Students turn this knob to raise and lower a microscope's stage. There is one on each side, and the right one also covers a gear train. Heights are from the knob's inner face outward.

- It is driven through a knurled metal rim, 42.1 mm across, from height 0 to 5.5.
- The gears sweep a 39.8 mm circle up to height 19.1.
- A rotating sleeve, 4.5 mm across, passes out through the centre. On the right, a spring washer 12.6 mm across presses on the outer face with 7 N. On the left, a shoulder on the sleeve, 9.8 mm across, is drawn against that face at height 22.5 with the same 7 N.
- The fine knob starts at height 23.1 on the right and 22.9 on the left. Its scale has ticks at 14.4 to 16 mm radius and needs a mark to read against.
- Torque: 0.2 N m in use, 0.5 N m when forced, with fingers that may be oily.
- Wiped with 70% ethanol.
- 4,000 a year.

At 4,000 a year a moulded cup suits both sides, so I use one ABS shape. The tool opens along the axis, and the walls have draft that way.

The gears set the inside: a bore of just over 40 mm, ending 0.3 mm beyond them. The outside is 47 mm, so 0.5 N m needs about 21 N at the rim. Six shallow hollows give oily fingers a hold and still leave about 1.3 mm of wall.

The mouth tapers from 42.12 to 42.0 mm and presses onto the knurled rim. The outer face is 3.1 mm thick, with a 4.8 mm hole that clears the sleeve. At 22.5 mm overall the knob stays at least 0.4 mm from the fine knob. A small notch at 16.5 mm radius is the mark for the scale, and a 5.5 mm radius softens the rim.

CAD program (OpenSCAD, mm):

```openscad
// Coarse knob. z runs outward from the microscope's middle plane;
// the knob's inner face, height 0 in the brief, is at z = 33.5.

$fn = 180;
eps = 0.01;

GEAR_Y = 40.6;
GEAR_STEP = 3;
COARSE_Y = [33.5, 56];
COARSE_SEAT = 42;
CARRIER_Y = [35, 39];

low = COARSE_Y[0];
high = COARSE_Y[1];
bottom_d = 47;
top_d = 45.6;
round_r = 5.5;

// A round cutter, d across at its tip, that widens upward to its root.
module post(d, tip, root, draft = 1) {
    translate([0, 0, tip - eps])
        cylinder(
            h = root - tip + eps,
            r1 = d / 2 - eps * tan(draft),
            r2 = d / 2 + (root - tip) * tan(draft)
        );
}

module body() {
    slope = (bottom_d - top_d) / 2 / (high - low);
    lean = atan(slope);
    round_x = top_d / 2 + round_r * slope - round_r / cos(lean);
    round_z = high - round_r;
    steps = 32;
    gear_top = GEAR_Y + 4 * GEAR_STEP + 0.3;

    rotate_extrude()
        polygon(concat(
            [[bottom_d / 2, low]],
            [for (i = [0:steps])
                let (a = lean + (90 - lean) * i / steps)
                [round_x + round_r * cos(a), round_z + round_r * sin(a)]],
            [
                [4.8 / 2, high],
                [4.9 / 2, gear_top],
                [40.4 / 2, gear_top],
                [40.9 / 2, CARRIER_Y[1]],
                [COARSE_SEAT / 2, CARRIER_Y[1]],
                [(COARSE_SEAT + 0.12) / 2, low]
            ]
        ));
}

difference() {
    body();

    // finger hollows
    for (a = [30:60:330])
        rotate([0, 0, a])
            translate([33, 0, 0])
                post(21, low, high + 1, 2.5);

    // index for the fine scale
    translate([16.5, 0, high])
        cube([2, 0.5, 0.6], center = true);
}
```
